- This is the surface that a laptop lies on, over a fan that blows upward. It must let air through freely and keep fingers out: no opening over 10 mm.
- It lies in a recess in a plastic shell. Datum: pad centre, recess floor.
- Recess: 419 mm wide at the waist, with hollow sides of about R600; 329.5 mm deep, corners cut. A rear panel juts in 22 mm, 220 mm wide at the rear edge and 176 at its front.
- A groove 1.6 wide and 1.9 deep follows the recess edge. In it are through slots, 11 × 1.6 mm, at x ±60 and ±178 (front), ±122 and ±178 (rear). The shell's underside there is 4 mm below the floor.
- Two rubber rests with kerbs, 79.3 × 13.3 mm overall, stand at (±152, −143.5).
- Six ∅7 posts support it over the fan's well, at (±68.5, −98), (±116, 0), (±68.5, 91).
- Load 100 N; fan hub 4 mm below. Yearly need: 60,000.

Thin steel gives a stiff deck with a large open area, so I use 0.6 mm DC01, punched and formed from coil and then painted.

Hexagonal holes of 5.6 mm at a 7.5 mm pitch leave 56% open. The webs are 1.9 mm wide, about three times the thickness, which suits punching. The holes are well under the 10 mm limit.

The front and rear edges turn down into the groove, which stiffens them and hides the cut edge. The inside bend radius is 0.6 mm, equal to the thickness. Eight 10 mm tabs continue down through the slots, and their last 3.5 mm folds flat under the shell, so no screws are needed. The sides stay flat.

The turned edges keep 0.3 mm from the recess wall and the flat sides 0.9 mm. Windows clear the kerbs round the two rests. At least 1.3 mm of plain metal is left beside edges and bends, so no hole breaks into them.

CAD program (CadQuery, mm):

```python
"""Mesh deck as fitted: its tabs go through the slots straight and are then folded, as drawn here.

Heights count from 26.5 mm below the recess floor.
"""

import math
import cadquery as cq

DEPTH = 354.5
WAIST = 444
SIDE_R = 600
CORNER = (197, 136)
CASE = (WAIST, SIDE_R, DEPTH, *CORNER, *CORNER)
DECK_Z = 26.5
RIM = 12.5
PANEL_W, PANEL_D = 220, 22
SHEET, BEND_R, MESH_GAP = 0.6, 0.6, 0.3
HOLE, HOLE_PITCH = 5.6, 7.5
ROW_PITCH = HOLE_PITCH * math.sin(math.pi / 3)
BORDER = 1.3  # plain metal beside bends and edges
GROOVE_Z = 24.6
FOLD_Z = 22.5
TAB_W, TAB_FOLD = 10, 3.5
TABS = {-1: (-178, -60, 60, 178), 1: (-178, -122, 122, 178)}  # front and rear
BEND_Y = DEPTH / 2 - RIM - MESH_GAP - SHEET - BEND_R
FLANGE_END = GROOVE_Z + MESH_GAP
HOLE_R = HOLE / math.sqrt(3)
HEXAGON = [(HOLE_R * math.sin(k * math.pi / 3), HOLE_R * math.cos(k * math.pi / 3)) for k in range(-1, 5)]
REST_L = 77
REST_W = 11
KERB = 1
RESTS = [(-152, -143.5), (152, -143.5)]


def waisted(waist, radius, depth, front_x, front_y, rear_x, rear_y, inset):
    """A plan with hollow sides and four cut corners, each from an x on the straight edge to a y on the side."""
    front, rear = ((waist / 2 + radius - math.sqrt(radius**2 - y**2), y) for y in (-front_y, rear_y))
    return (
        cq.Workplane()
        .moveTo(-front_x, -depth / 2)
        .lineTo(front_x, -depth / 2)
        .lineTo(*front)
        .threePointArc((waist / 2, 0), rear)
        .lineTo(rear_x, depth / 2)
        .lineTo(-rear_x, depth / 2)
        .lineTo(-rear[0], rear[1])
        .threePointArc((-waist / 2, 0), (-front[0], front[1]))
        .close()
        .offset2D(-inset, "intersection")
    )


def deck_plan(inset):
    """The recess for the mesh, inside the rim and the rear panel."""
    rear = DEPTH / 2 - RIM
    panel = (
        cq.Workplane()
        .polyline([
            (-PANEL_W / 2 + PANEL_D, rear - PANEL_D),
            (PANEL_W / 2 - PANEL_D, rear - PANEL_D),
            (PANEL_W / 2, rear),
            (-PANEL_W / 2, rear),
        ])
        .close()
        .offset2D(inset, "intersection")
        .extrude(-SHEET)
    )
    recess = waisted(*CASE, RIM + inset).extrude(-SHEET).cut(panel)
    # the panel's two front corners point into the recess, so their radius grows with the inset
    recess = recess.edges("|Z").filter(lambda e: abs(e.Center().x) < PANEL_W / 2).fillet(4 + inset)
    recess = recess.edges("|Z").filter(lambda e: abs(e.Center().x) > PANEL_W / 2).fillet(4 - inset)
    return recess.faces(">Z").wires().val()


def mesh_plan():
    """The flat of the mesh between its two bends, with a window round each rest."""
    plan = (
        cq.Sketch()
        .face(deck_plan(MESH_GAP + SHEET))
        .rect(2 * WAIST, 2 * BEND_Y, mode="i")
        .push(RESTS)
        .slot(REST_L - REST_W, REST_W + 4 * KERB, mode="s")
        .reset()
    )
    return plan.faces().val().moved(cq.Location((0, 0, DECK_Z)))


def mesh_rows(plan):
    """Each row of the perforation as (y, [x of its holes]); the first and last lie beyond the sheet."""
    outline = cq.Compound.makeCompound(plan.Wires())
    rows, columns = int(BEND_Y / ROW_PITCH) + 2, int(WAIST / 2 / HOLE_PITCH) + 2
    staggered = [[(i + shift) * HOLE_PITCH for i in range(-columns, columns)] for shift in (0, 0.5)]

    def row(j):
        y = j * ROW_PITCH
        if abs(y) > BEND_Y - BORDER - HOLE_R:
            return y, []
        line = cq.Edge.makeLine(cq.Vector(-WAIST, y, DECK_Z), cq.Vector(WAIST, y, DECK_Z))
        spans = [edge.BoundingBox() for edge in line.intersect(plan).Edges()]
        return y, [
            x for x in staggered[j % 2]
            if any(span.xmin < x < span.xmax for span in spans)
            and outline.distance(cq.Vertex.makeVertex(x, y, DECK_Z)) >= BORDER + HOLE_R
        ]

    return [row(j) for j in range(-rows, rows + 1)]


def mesh_web(front, rear):
    """The zigzag of metal between one row of holes and the next."""
    corners = []
    for (y, holes), sense, half in ((front, 1, HEXAGON[:3]), (rear, -1, HEXAGON[2:] + HEXAGON[:1])):
        corners += [
            (-sense * WAIST, y + HOLE_R / 2),
            *((x + u, y + v) for x in holes[::sense] for u, v in half),
            (sense * WAIST, y + HOLE_R / 2),
        ]
    return cq.Face.makeFromWires(cq.Wire.makePolygon([cq.Vector(x, y, DECK_Z) for x, y in corners], close=True))


def mesh_flanges(plan):
    """Each straight edge of the mesh that is turned down, short of the recess's corners, as (side, x of its middle, length)."""
    edges = cq.Workplane(obj=plan).edges("|X").vals()
    return [(side, edge.Center().x, edge.Length() - 2) for side in TABS
            for edge in edges if abs(edge.Center().y - side * BEND_Y) < 0.01]


def bent_strip(side, x, width, end_z, hooked):
    """A strip turned down from the edge of the mesh, and folded back under it if hooked."""
    inner, outer = BEND_Y + BEND_R, BEND_Y + BEND_R + SHEET
    profile = (
        cq.Workplane(cq.Plane((x - side * width / 2, 0, 0), (0, side, 0), (side, 0, 0)))
        .moveTo(BEND_Y, DECK_Z + SHEET)
        .radiusArc((outer, DECK_Z - BEND_R), BEND_R + SHEET)
        .lineTo(outer, end_z)
    )
    if hooked:
        profile = (
            profile.radiusArc((BEND_Y, end_z - BEND_R - SHEET), BEND_R + SHEET)
            .lineTo(BEND_Y - TAB_FOLD, end_z - BEND_R - SHEET)
            .lineTo(BEND_Y - TAB_FOLD, end_z - BEND_R)
            .lineTo(BEND_Y, end_z - BEND_R)
            .radiusArc((inner, end_z), -BEND_R)
        )
    else:
        profile = profile.lineTo(inner, end_z)
    return profile.lineTo(inner, DECK_Z - BEND_R).radiusArc((BEND_Y, DECK_Z), -BEND_R).close().extrude(width)


def make_mesh_deck():
    plan = mesh_plan()
    # only the front and rear edges are turned down
    lips = [(*flange, FLANGE_END, False) for flange in mesh_flanges(plan)]
    tabs = [(side, x, TAB_W, FOLD_Z + BEND_R, True) for side in TABS for x in TABS[side]]
    strips = [bent_strip(*strip) for strip in lips + tabs]
    flanges = strips[0]
    for strip in strips[1:]:
        flanges = flanges.union(strip)
    rows = mesh_rows(plan)
    webs = [face for front, rear in zip(rows, rows[1:]) for face in mesh_web(front, rear).intersect(plan).Faces()]
    sheet = [cq.Solid.extrudeLinear(face, cq.Vector(0, 0, SHEET)) for face in webs]
    return cq.Workplane(obj=flanges.val().fuse(*sheet, glue=True))


result = make_mesh_deck()
```
